Under a racing quadcopter's four diagonal arms lies a plate that closes the frame from below and carries the battery. We need 300 a year. Positions are from the craft's centre.

Requirements:
- M3 bolts enter from below at (±15.25, ±15.25) and (±25.9, ±25.9) mm. Their button heads, 5.7 mm across, bear on this plate.
- A rubber pad 33 mm square and 3 mm thick is stuck under the middle. Its corners are notched round the heads of the inner bolts.
- A battery of up to 220 g is held by a 20 mm strap, which runs crosswise round both plates and must not slide along this one.
- At full thrust the plate takes 1.12 N·m of bending across its middle.
- It lands on grass and gravel, and should not shadow radio antennas.

Besides bearing these loads, the plate has to be flat, insulating and cheap to cut, so it is routed from 2 mm phenolic laminate in one set-up.

The strap needs a notch on the left and one on the right. All four sides are cut alike, so that the plate fits any way round. Each notch is 21.4 mm wide, which leaves the 20 mm strap 0.7 mm on each side and stops it from sliding. The notch floors lie 18 mm from the centre, so the 33 mm pad stays inside them.

Between opposite notches 36 mm of width is left. Bending there gives 1,120 / (36 × 2² / 6) = 47 MPa, against about 100 MPa for the laminate.

The bolt holes are 3.2 mm, plain clearance for M3, since the heads bear here and the threads are above. Ears of 5 mm radius round the outer bolts carry the whole 5.7 mm heads. The notch corners have 1.5 mm radii, which a 2.5 mm cutter can follow.

The model, in build123d:

```python
"""Lower plate."""

import math
from build123d import *

ARM_ANGLES = (45, 135, 225, 315)  # rear right, front right, front left, rear left
STACK = 30.5  # standard flight stack: four M3 on a 30.5 mm square
STACK_REACH = STACK / math.sqrt(2)
BOLT_REACH = 36.6
PLATE_T = 2
M3_CLEAR = 3.2
SHOULDER_X, SHOULDER_Y, SHOULDER_R = 22.3, 5.7, 1
ROOT_R = 1.5
EAR_R = 5
STRAP_W, STRAP_Y = 21.4, 18  # notches for a 20 mm battery strap


def polar(reach, angle, x=0):
    return x + reach * math.cos(math.radians(angle)), reach * math.sin(math.radians(angle))


def turned(corners, count):
    """The corners repeated round the origin."""
    return [(*polar(math.hypot(x, y), math.degrees(math.atan2(y, x)) + 360 * k / count), r) for k in range(count) for x, y, r in corners]


def outline(corners):
    """A face bounded by arcs (x, y, radius) and their common tangents, anticlockwise. A hollow arc has a negative radius, a sharp corner none."""
    sides = []
    for (x0, y0, r0), (x1, y1, r1) in zip(corners, corners[1:] + corners[:1]):
        heading = math.atan2(y1 - y0, x1 - x0) + math.asin((r0 - r1) / math.hypot(x1 - x0, y1 - y0))
        out = Vector(math.sin(heading), -math.cos(heading))
        sides.append((Vector(x0, y0) + out * r0, Vector(x1, y1) + out * r1))
    edges = []
    for (start, end), (after, _) in zip(sides, sides[1:] + sides[:1]):
        edges.append(Edge.make_line(start, end))
        if (after - end).length > 1e-6:
            edges.append(Edge.make_tangent_arc(end, end - start, after))
    return Face(Wire(edges))


def bolt_places():
    return [polar(reach, angle) for reach in (BOLT_REACH, STACK_REACH) for angle in ARM_ANGLES]


shoulder = Vector(SHOULDER_X, SHOULDER_Y).rotate(Axis.Z, 45)  # the notch's outer corner, flush with a shoulder near the inner end of the arm above
notch = [(shoulder.X, shoulder.Y, SHOULDER_R), (STRAP_W / 2 - ROOT_R, STRAP_Y + ROOT_R, -ROOT_R)]
quarter = [(*polar(BOLT_REACH, 45), EAR_R), *notch, *[(-x, y, r) for x, y, r in reversed(notch)]]
with BuildPart() as plate:
    with BuildSketch():
        add(outline(turned(quarter, 4)))  # front and rear like the sides
    extrude(amount=PLATE_T)
    with Locations(*bolt_places()):
        Hole(M3_CLEAR / 2)

result = plate.part
```
